Tilting housing of a small rotary milling table, with its worm drive and locks.

Datum: the table's seat on top, at the table's axis; x right, y back, depths down.

- Table: 100 mm rim, marked every 5 degrees, slides on the seat; 40 mm boss, grooved from 3 to 8 mm deep for the lock's pad and the oil, then a 38 mm wheel to 20 mm deep.
- Spindle: 14 mm; its 26 mm washer and 36 mm nut pull up on a face 26 mm deep.
- Worm sleeve: 20 mm, 17.06 mm deep, 26.06 mm left of the axis, pointing back and swung 25 degrees left. Its flange seats 52 mm along; an M5 stop screw enters from below at 21 mm. Its 16 mm worm reaches forward to -9 mm. Grip the sleeve firmly; release with a key.
- Table lock: M6 screw and 4.9 mm pad, radial, 6 mm deep, 60 degrees from x towards y.
- Hinge: 11 mm shaft at y -51, 24 mm deep, between lugs at x -51 and 50.
- Tilt clamp: M8, 28 mm behind the hinge and 1.5 mm lower, 5,000 N against the right lug. 4 mm scale pin, 14 mm behind the hinge.
- Level stop: under x -47, y 9, 34 mm deep. The base's rear M8 bolt is under x 0, y 39; its head comes up to 35.4 mm deep.
- Cut 200 N; oil, swarf; 1,500 yearly.

The housing joins a wide seat, a deep well, a cross bore and two hinge knuckles. Sand-cast iron gives that shape with little waste, and plain iron bores serve as bearings at hand speed. The casting has 1 degree of draft outside, 2 degrees in its pockets, and 2 to 3 mm of stock on its machined faces.

The well is 40 mm across and 20.5 mm deep, which clears the wheel by 1 mm around and 0.5 mm below. Under it, 5.5 mm of 14 mm bore guides the spindle, and a 38 mm recess holds the nut.

The sleeve's bore has 7 mm of iron above and below. A 1.5 mm slit at its mid-height and a 3 mm cross cut free an ear, which an M6 screw closes on the sleeve. Easing that screw lets the sleeve turn. The slit takes a 100 mm saw. An 80 mm saw that reaches as far has its centre only 10.8 mm from the ear's corner, and its bore alone is 22 mm across, so the arbor would hit the casting. The 100 mm saw's centre is 21 mm from the ear, which clears arbor collars up to 40 mm across, and its slit opens the sleeve's bore from the flange's seat to the cross cut.

The right side is machined flat, as it is the clamp's friction face. The M8 thread in it is 15 mm deep.

A gap between the knuckles and a pocket in the underside take out iron. Two drilled ways bring oil to the worm and to the table's seat.

The part in build123d (millimetres):

```python
"""Body."""

from math import cos, radians, sin, sqrt, tan
from build123d import *

DRAFT = 1
STOCK = 2
ROOT = 3
PIVOT_D = 11
CLAMP_R = 28
CLAMP_ANGLE = -3
CLAMP_D = 8
CLAMP_PITCH = 1.25
SCALE_PIN_R = 14
SCALE_PIN_D = 4
BODY_HALF, BODY_FRONT, BODY_T = 50, -60, 34
HINGE_Y, HINGE_Z = -51, -24
GAP_HALF, GAP_ROOF, GAP_BACK, KNUCKLE_R = 32, -7, -30, 10
CORE_R, CORE_W, CORE_FROM, CORE_TO, CORE_ROOF = 37, 20, 25, 100, -14  # the underside is cored out, and clears the rear bolt
EAR_X, EAR_Y, EAR_ROOT, EAR_FILLET, EAR_SCREW = -65.5, 14, 11, 9, (-59, 20.5)
SLIT_W, SLIT_SAW, SLIT_AT = 1.5, 100, (-65, 65)  # the saw's centre is 21 mm off the ear, to clear its arbor
CROSS_W, CROSS_SAW, CROSS_AT = 3, 63, (-42, 22, 14.5)
MARK_ANGLE, MARK_FROM, MARK_TO, ENGRAVE = 155, 49, 56, 0.3
WELL_DEPTH, FLOOR_Z, NUT_ROOM = 20.5, -26, 38
OILER_D, OILER_L, OILER_ANGLE, OIL_D = 6, 6, 85, 3  # ball oilers: one under the worm, one in the rear wall for the table
OIL_FROM, OIL_RISER, OIL_TO, OIL_GROOVE = 24, 34, 44, 0.6  # oil groove in the table's seat
LOCK_ANGLE = 60
LOCK_Z = -6
LOCK_D = 6
LOCK_TAPPED = 20
WORM_SWING, WORM_FACE, WORM_Z = 25, 52, -16
MODULE = 1
TEETH = 36
WORM_PD = 14
CENTRES = (MODULE * TEETH + WORM_PD) / 2
WORM_HALF = 9
SLEEVE_D = 20
ECCENTRIC = 1.5
MESH_ANGLE = 45
SLEEVE_U = -CENTRES - ECCENTRIC * cos(radians(MESH_ANGLE))
SLEEVE_Z = WORM_Z - ECCENTRIC * sin(radians(MESH_ANGLE))
STOP_AT = 21
STOP_M = 5
BOSS_D = 40
SPINDLE_D = 14
CLAMP_THREAD = 15
UP, DOWN = (Align.CENTER, Align.CENTER, Align.MIN), (Align.CENTER, Align.CENTER, Align.MAX)
CUT = Mode.SUBTRACT


def polar(r, angle):
    return r * cos(radians(angle)), r * sin(radians(angle))


def drill(at, along, d, depth, point=140):
    """A drilled hole that ends in the drill's point."""
    tip = d / 2 / tan(radians(point / 2))
    add(Solid.make_cylinder(d / 2, depth, Plane(at, z_dir=along)), mode=CUT)
    add(Solid.make_cone(d / 2, 0, tip, Plane(at, z_dir=along).offset(depth)), mode=CUT)


def tapped(at, along, m, pitch, depth):
    drill(at, along, m - pitch, depth + 3 * pitch)
    add(Solid.make_cylinder(m / 2, depth, Plane(at, z_dir=along)), mode=CUT)


SWUNG = Rot(0, 0, WORM_SWING)
ALONG_WORM = SWUNG * Pos(-CENTRES, 0, WORM_Z) * Rot(-90, 0, 0)
ALONG_SLEEVE = SWUNG * Pos(SLEEVE_U, 0, SLEEVE_Z) * Rot(-90, 0, 0)
UNDER_WORM, UNDER_STOP = (SWUNG * Pos(SLEEVE_U, v, -BODY_T) for v in (0, STOP_AT))
ALONG_OILER = Rot(0, 0, OILER_ANGLE) * Pos(0, 0, LOCK_Z) * Rot(0, 90, 0)
ALONG_LOCK = Rot(0, 0, LOCK_ANGLE) * Pos(0, 0, LOCK_Z) * Rot(0, 90, 0)
CLAMP_Y, CLAMP_Z, _ = Vector(HINGE_Y, HINGE_Z) + Vector(polar(CLAMP_R, CLAMP_ANGLE))
BODY_R = WORM_FACE + STOCK + 1


def body_casting():
    right = BODY_HALF + STOCK + 1
    ear = (EAR_X, (BODY_R + EAR_X * sin(radians(WORM_SWING))) / cos(radians(WORM_SWING)))
    with BuildPart() as cast:
        with BuildSketch(Plane.XY.offset(STOCK)) as plan:
            with BuildLine():
                rim = Polyline(polar(BODY_R, 90 + WORM_SWING), ear, (EAR_X, EAR_Y), (-BODY_HALF, EAR_ROOT), (-BODY_HALF, BODY_FRONT),
                               (right, BODY_FRONT), (right, sqrt(BODY_R**2 - right**2)))
                RadiusArc(rim @ 1, rim @ 0, -BODY_R)
            make_face()
            fillet(plan.vertices().sort_by_distance((-BODY_HALF, EAR_ROOT))[0], EAR_FILLET)
            fillet(plan.vertices().sort_by_distance((EAR_X, EAR_Y))[0], 1.5)
        extrude(amount=BODY_T + 2 * STOCK, dir=(0, 0, -1), taper=DRAFT)
        fillet(cast.edges().group_by(Axis.Z)[0].sort_by(Axis.Y)[0], KNUCKLE_R)
        with BuildPart(mode=CUT) as gap:
            with BuildSketch(Plane.XY.offset(GAP_ROOF)):
                with Locations((0, GAP_BACK)):
                    RectangleRounded(2 * GAP_HALF, 50, 5, align=(Align.CENTER, Align.MAX))
            extrude(amount=BODY_T, dir=(0, 0, -1), taper=-2 * DRAFT)
            fillet(gap.edges().group_by(Axis.Z)[-1], 2)
        with BuildPart(mode=CUT) as core:
            with BuildSketch(Plane.XY.offset(CORE_ROOF)):
                SlotArc(Edge.make_circle(CORE_R, start_angle=CORE_FROM, end_angle=CORE_TO), CORE_W)
            extrude(amount=BODY_T, dir=(0, 0, -1), taper=-2 * DRAFT)
            fillet(core.edges().group_by(Axis.Z)[-1], ROOT)
    return cast.part


with BuildPart() as body:
    add(body_casting())
    for face in Plane.XY, Plane.XY.offset(-BODY_T).reverse(), Plane.YZ.offset(BODY_HALF), Plane(ALONG_WORM).offset(WORM_FACE):
        split(bisect_by=face, keep=Keep.BOTTOM)
    CounterBoreHole(SPINDLE_D / 2, BOSS_D / 2, WELL_DEPTH)
    with Locations((0, 0, FLOOR_Z)):
        Cylinder(NUT_ROOM / 2, BODY_T, align=DOWN, mode=CUT)
    with Locations(Pos(0, HINGE_Y, HINGE_Z) * Rot(0, 90, 0)):
        Hole(PIVOT_D / 2)
    tapped((BODY_HALF, CLAMP_Y, CLAMP_Z), (-1, 0, 0), CLAMP_D, CLAMP_PITCH, CLAMP_THREAD)
    drill((BODY_HALF, HINGE_Y + SCALE_PIN_R, HINGE_Z), (-1, 0, 0), SCALE_PIN_D, BODY_HALF - GAP_HALF + 1)
    sleeve = Plane(ALONG_SLEEVE).offset(WORM_FACE)
    drill(sleeve.origin, -sleeve.z_dir, SLEEVE_D - 0.3, WORM_FACE + WORM_HALF + 1)
    with Locations(sleeve):
        Cylinder(SLEEVE_D / 2, WORM_FACE + WORM_HALF, align=DOWN, mode=CUT)
    for at, d in (UNDER_WORM, OILER_D), (UNDER_STOP, STOP_M):
        drill(at.position, (0, 0, 1), d, BODY_T + SLEEVE_Z)
    # Two saw cuts free the ear, and its screw draws it down on the sleeve
    with Locations(SWUNG * Pos(*SLIT_AT, SLEEVE_Z)):
        Cylinder(SLIT_SAW / 2, SLIT_W, mode=CUT)
    with Locations(SWUNG * Pos(CROSS_AT) * Rot(-90, 0, 0)):
        Cylinder(CROSS_SAW / 2, CROSS_W, align=UP, mode=CUT)
    with Locations(EAR_SCREW):
        CounterBoreHole(3.3, 5.25, 6, -SLEEVE_Z)
        Hole(3)
    lock = Plane(ALONG_LOCK).offset(BODY_R)
    drill(lock.origin, -lock.z_dir, LOCK_D - 1, BODY_R - BOSS_D / 2 + 1)
    with Locations(lock):
        Cylinder(LOCK_D / 2, LOCK_TAPPED, align=DOWN, mode=CUT)
    # Oil goes to the groove round the boss, and rises to the seat
    oiler = Plane(ALONG_OILER).offset(BODY_R)
    drill(oiler.origin, -oiler.z_dir, OILER_D, OILER_L + 2, 118)
    drill(oiler.origin, -oiler.z_dir, OIL_D, BODY_R - BOSS_D / 2 + 1)
    drill(polar(OIL_RISER, OILER_ANGLE), (0, 0, -1), OIL_D, -LOCK_Z)
    for angle, start, end, depth in (MARK_ANGLE, MARK_FROM, MARK_TO, ENGRAVE), (OILER_ANGLE, OIL_FROM, OIL_TO, OIL_GROOVE):
        with BuildSketch(Plane.YZ.rotated((0, 0, angle)).offset(start)):
            Polygon((-depth, 0), (0, -depth), (depth, 0), align=None)
        extrude(amount=end - start, mode=CUT)

result = body.part
```
